- Encloses the back of a benchtop instrument's tower, with mains parts inside. Removed for service.
- Datum: bench, middle plane; X rearward, Z up.
- Front cover: its edge follows an arc through X 110.9 at Z 10, X 108.4 at Z 280 and X 91.4 at Z 550, at Y ±111.5, ±116.5 and ±103. Its crest is at Z 538.
- Seam strips, bonded inside the front cover: they reach 8.4 mm under this cover's front edge, 0.35 mm inside its wall, over the crown and down both sides to Z 155.5, and again from Z 80 to 30. They line the covers up, and their gutter leads spills from the seam down past the electrics.
- Foot: top at Z 21 where X is 63, rising rearward at 4.5° and ending at X 280.
- Connector panel: face at X 234, Y ±44, Z 78 to 300. Its sockets must stay reachable.
- M4 threaded posts: ends at X 216 (Y ±42, Z 378) and X 256 (Y ±38, Z 56).
- Carrying handles: each side, corners at X/Z 71.5/78, 201/91, 201/154 and 71.5/154, radius 8.
- Frame inside: Y ±72, back to X 210 below Z 130.
- Spills, ethanol. 150 a year.

A shell half a metre high at 150 a year suits pressure forming: one mould half, with crisp outside corners. Flame-retardant ABS is chosen because mains wiring lies behind it. The wall is 3.5 mm.

Forming asks for draft and round corners. The sides lean by 2°, the recesses' walls by 3°, and the recesses' mouths are rounded to 5.5 mm.

The back is pressed in round the connector panel until its inner face lies 0.5 mm behind the panel. A trimmed opening of 78 x 204 mm leaves the sockets free while the cover hides the panel's edge. Four dimples reach the threaded posts in the same way, so the wall is clamped directly on them, through 5.2 mm holes.

The other edges are trimmed with gaps that hide forming scatter: 1.2 mm to the front cover, 1 mm round the carrying handles and 0.6 mm over the foot. The cover slides off rearward along the foot's slope.

CAD program (build123d, mm):

```python
"""Rear cover."""

from functools import cache
from itertools import accumulate, pairwise
from math import cos, radians, sin, sqrt, tan
from build123d import *

SIDES = RIGHT, LEFT = -1, 1
RIB_Y = (60, 72)
WALL, INSIDE_R = 3.5, 2  # formed wall of both covers
DRAFT = 2
SEAM_GAP = 1.2
TOWER_ROWS = [(10, 111.5, 111.5, 280, 4), (280, 109, 116.5, 256, 3), (550, 92, 103, 195, 3)]
NOSE_X, BACK_FULLNESS = 46, 2.1
RUN_ON = 28  # each half's skin runs on past the seam, to be trimmed
CROWN_X, CROWN_Z, CROWN_R, CROWN_ACROSS = 92, 538, 320, 560
HOOD_X, HOOD_ACROSS = 60, 600  # the flatter arch behind the bezel: where its ridge meets the dome, and its radius
FACE_X, LOWER_FACE_X, CHIN_Z, POD_HALF, FACE_R = 49, 63, 202, 80, 2
BROW_X, BROW_Z, BROW_LEAN, BROW_COVE = 39.5, 451, 5, 10
BAY_X, BAY_HALF, BAY_Z = 238, 44, (82, 296)  # recess round the connector panel
BAY_RIM = 5
BAY_R = 6
REAR_HOLE = 5.2
MOUTH_R = 5.5  # of the recesses in the back
REAR_SCREWS = [(42, 378, 16, 219.5), (38, 56, 12, 259.5)]  # y, z, the dimple's diameter, x of its floor
DECK_Z, DECK_SLOPE = 21, 4.5  # the foot's top under the tower's face, and its rise to the rear
DECK = Plane((LOWER_FACE_X, 0, DECK_Z), x_dir=(cos(radians(DECK_SLOPE)), 0, sin(radians(DECK_SLOPE))), z_dir=(-sin(radians(DECK_SLOPE)), 0, cos(radians(DECK_SLOPE))))
COVER_LIFT = 0.6
HANDLE_OUTLINE = [(71.5, 78), (201, 91), (201, 154), (71.5, 154)]  # x, z
HANDLE_R, HANDLE_GAP = 8, 1


def span(x, y, z, mode=Mode.ADD):
    """A block between two values on each axis."""
    with Locations(((x[0] + x[1]) / 2, (y[0] + y[1]) / 2, (z[0] + z[1]) / 2)):
        Box(abs(x[1] - x[0]), abs(y[1] - y[0]), abs(z[1] - z[0]), mode=mode)


def both(half):
    return -half, half


def tower_curve(row, way, inset=0.0, run_on=RUN_ON):
    """Points of a level section from seam to seam, round the front (way -1) or the back (way 1)."""
    z, seam, half, back, front_fullness = row
    deep, n = (seam - NOSE_X, front_fullness) if way < 0 else (back - seam, BACK_FULLNESS)
    lean = tan(radians(DRAFT))

    def spot(angle):
        r = (abs(cos(angle)) ** n + abs(sin(angle)) ** n) ** (-1 / n)
        u = deep * r * cos(angle)
        return Vector(seam + way * u, (half - lean * u) * r * sin(angle), z)

    side = []
    for degrees_round in (0, 12, 24, 34, 44, 53, 62, 71, 80, 89.9):
        a = radians(degrees_round)
        along = (spot(a + 1e-4) - spot(a - 1e-4)).normalized()
        side.append(spot(a) - Vector(way * along.Y, -way * along.X, 0) * inset)
    if run_on:
        side += [side[-1] + Vector(-way, lean, 0) * run_on * k for k in (0.45, 1)]
    return [Vector(p.X, -p.Y, z) for p in side[:0:-1]] + side


def tower_loft(way, inset):
    sections = []
    for row in TOWER_ROWS:
        points = tower_curve(row, way, inset, RUN_ON + inset)
        steps = [0, *accumulate((b - a).length for a, b in pairwise(tower_curve(TOWER_ROWS[1], way)))]
        sections.append(Wire([Edge.make_spline(points, parameters=steps), Edge.make_line(points[-1], points[0])]))
    return Solid.make_loft(sections)


def above_crown(way, inset):
    """All that lies over the tower's domed top."""
    r, top, lean, turn = CROWN_R - inset, CROWN_Z - inset, radians(DRAFT), radians(35 if way > 0 else 14)
    on_arc = lambda a: (CROWN_X + way * r * sin(a), top - r * (1 - cos(a)))
    start, end = on_arc(lean), on_arc(turn)
    far = (start[0] - way * 70, start[1] + 70 * tan(lean))
    with BuildPart() as sky:
        with BuildSketch(Plane.XZ):
            with BuildLine():
                ThreePointArc(start, on_arc((lean + turn) / 2), end)
                Polyline(end, (end[0], top + 60), (far[0], top + 60), far, start)
            make_face()
        revolve(axis=Axis((0, 0, CROWN_Z - CROWN_ACROSS), (1, 0, 0)), revolution_arc=40)
    return sky.part.rotate(Axis((0, 0, CROWN_Z - CROWN_ACROSS), (1, 0, 0)), -20)


def above_hood(inset):
    """All that lies over the arch behind the bezel, which runs into the dome along a shallow curved crease."""
    ridge = CROWN_Z - CROWN_R + sqrt(CROWN_R**2 - (CROWN_X - HOOD_X) ** 2)
    with BuildPart() as sky:
        span((0, 2 * CROWN_X), both(140), (ridge - 40, CROWN_Z + 70))
        with BuildSketch(Plane((HOOD_X, 0, ridge), x_dir=(0, 1, 0), z_dir=(cos(radians(DRAFT)), 0, sin(radians(DRAFT))))):
            with Locations((0, -HOOD_ACROSS)):
                Circle(HOOD_ACROSS - inset)
        extrude(amount=200, both=True, mode=Mode.SUBTRACT)
    return sky.part


def before_face(inset):
    """All that lies ahead of the tower's face: brow, cove, upper face, chin and lower face."""
    lean = tan(radians(BROW_LEAN))
    corners = [(LOWER_FACE_X, 0), (LOWER_FACE_X, CHIN_Z - 1), (FACE_X, CHIN_Z), (FACE_X, BROW_Z - 5), (BROW_X - lean, BROW_Z - 1), (BROW_X + 119 * lean, BROW_Z + 119)]
    with BuildPart() as air:
        with BuildSketch(Plane.XZ) as side:
            Polygon(*corners, (0, BROW_Z + 119), (0, 0), align=None)
            for k, radius in ((1, 3), (3, BROW_COVE)):
                fillet(side.vertices().sort_by_distance(corners[k])[0], radius)
            if inset:
                offset(amount=inset, kind=Kind.ARC)
        extrude(amount=140, both=True)
    return air.part


def pod(inset):
    """The raised middle of the face, between the cheeks."""
    half, lean = POD_HALF - inset, tan(radians(DRAFT))
    with BuildPart() as raised:
        with BuildSketch(Plane.XY.offset(CHIN_Z - 20)):
            Polygon((30, 0), (30, half - 20 * lean), (75, half + 25 * lean), (75, 0), align=None)
            mirror(about=Plane.XZ)
        extrude(amount=TOWER_ROWS[-1][0] - CHIN_Z + 19)
    return raised.part


def edges_where(part, test):
    return [edge for edge in part.edges() if test(edge.bounding_box())]


def inside_corner(box):
    """Whether an edge of the room inside the front cover lies round the face, or along the chin or the brow."""
    across = box.min.Z > 520 or (box.max.X < FACE_X + 5 and box.max.Z < CHIN_Z + 5) or (box.max.X < BROW_X + 4 and box.min.Z > BROW_Z)
    return box.max.X < LOWER_FACE_X + WALL + 0.1 and (abs(box.center().Y) > 70 or across)


def rear_pocket(y, z, width, height, floor_x, corner, inset):
    """A recess in the back with drafted walls, open to the rear."""
    deep = 50
    with BuildPart() as pocket:
        for x, grow in ((floor_x - inset, inset), (floor_x + deep, inset + (deep + inset) * tan(radians(DRAFT + 1)))):
            with BuildSketch(Plane.YZ.offset(x)):
                with Locations((y, z)):
                    if corner:
                        RectangleRounded(width + 2 * grow, height + 2 * grow, corner + grow)
                    else:
                        Circle(width / 2 + grow)
        loft()
        fillet(pocket.faces().sort_by(Axis.X)[0].edges(), (4 if corner else 2) + 0.92 * inset)
    return pocket.part


@cache
def skin(way, inset=0.0):
    """The outer body of the front (way -1) or rear (way 1) cover; with inset, the room inside."""
    with BuildPart() as body:
        add(tower_loft(way, inset))
        if way < 0:
            add(pod(inset))
            fillet(edges_where(body, lambda box: 300 < box.size.Z < 400 and 50 < box.center().X < 70), 3 + inset)
        add(above_crown(way, inset) & above_hood(inset) if way < 0 else above_crown(way, inset), mode=Mode.SUBTRACT)
        fillet(edges_where(body, lambda box: box.min.Z > 490 and (box.size.X > 10 if way > 0 else abs(box.center().Y) > 70)), INSIDE_R if inset else WALL)
        if way < 0:
            add(before_face(inset), mode=Mode.SUBTRACT)
            if inset:
                fillet(edges_where(body, inside_corner), INSIDE_R)
            else:
                fillet(edges_where(body, lambda box: box.max.X < LOWER_FACE_X + 0.1 and box.max.Z < BROW_Z - 0.9 and abs(box.center().Y) > 70), FACE_R)
        else:
            dimples = [rear_pocket(s * y, z, d, d, floor_x, 0, inset) for y, z, d, floor_x in REAR_SCREWS for s in SIDES]
            add([rear_pocket(0, sum(BAY_Z) / 2, 2 * BAY_HALF, BAY_Z[1] - BAY_Z[0], BAY_X, 8, inset), *dimples], mode=Mode.SUBTRACT)
            fillet([edge for back in body.faces() for mouth in back.inner_wires() for edge in mouth.edges()], MOUTH_R - inset)
    return body.part


def seam_points(way):
    return [(seam + way * SEAM_GAP / 2, z) for z, seam, *_ in TOWER_ROWS]


def handle_outline(grow=0.0):
    with BuildSketch() as outline:
        Polygon(*HANDLE_OUTLINE, align=None)
        fillet(outline.vertices(), HANDLE_R)
        if grow:
            offset(amount=grow)
    return outline.sketch


def cover_shell(way):
    """One formed half, trimmed at the seam and the foot and notched for the carrying handles."""
    with BuildPart() as shell:
        add(skin(way))
        add(skin(way, WALL), mode=Mode.SUBTRACT)
        low, middle, high = seam_points(way)
        with BuildSketch(Plane.XZ):
            with BuildLine():
                ThreePointArc(low, middle, high)
                Polyline(high, (high[0] - way * 80, high[1]), (low[0] - way * 80, low[1]), low)
            make_face()
        extrude(amount=140, both=True, mode=Mode.SUBTRACT)
        split(bisect_by=DECK.offset(COVER_LIFT))
        for s in SIDES:
            with BuildSketch(Plane.XZ.offset(s * RIB_Y[1])):
                add(handle_outline(HANDLE_GAP))
            extrude(amount=s * 70, mode=Mode.SUBTRACT)
    return shell.part


with BuildPart() as cover:
    add(cover_shell(1))
    with BuildSketch(Plane.YZ.offset(BAY_X + 1)):
        with Locations((0, sum(BAY_Z) / 2)):
            RectangleRounded(2 * (BAY_HALF - BAY_RIM), BAY_Z[1] - BAY_Z[0] - 2 * BAY_RIM, BAY_R)
    extrude(amount=-10, mode=Mode.SUBTRACT)
    for y, z, _, floor_x in REAR_SCREWS:
        with BuildSketch(Plane.YZ.offset(floor_x + 1)):
            with Locations([(s * y, z) for s in SIDES]):
                Circle(REAR_HOLE / 2)
        extrude(amount=-10, mode=Mode.SUBTRACT)

result = cover.part
```
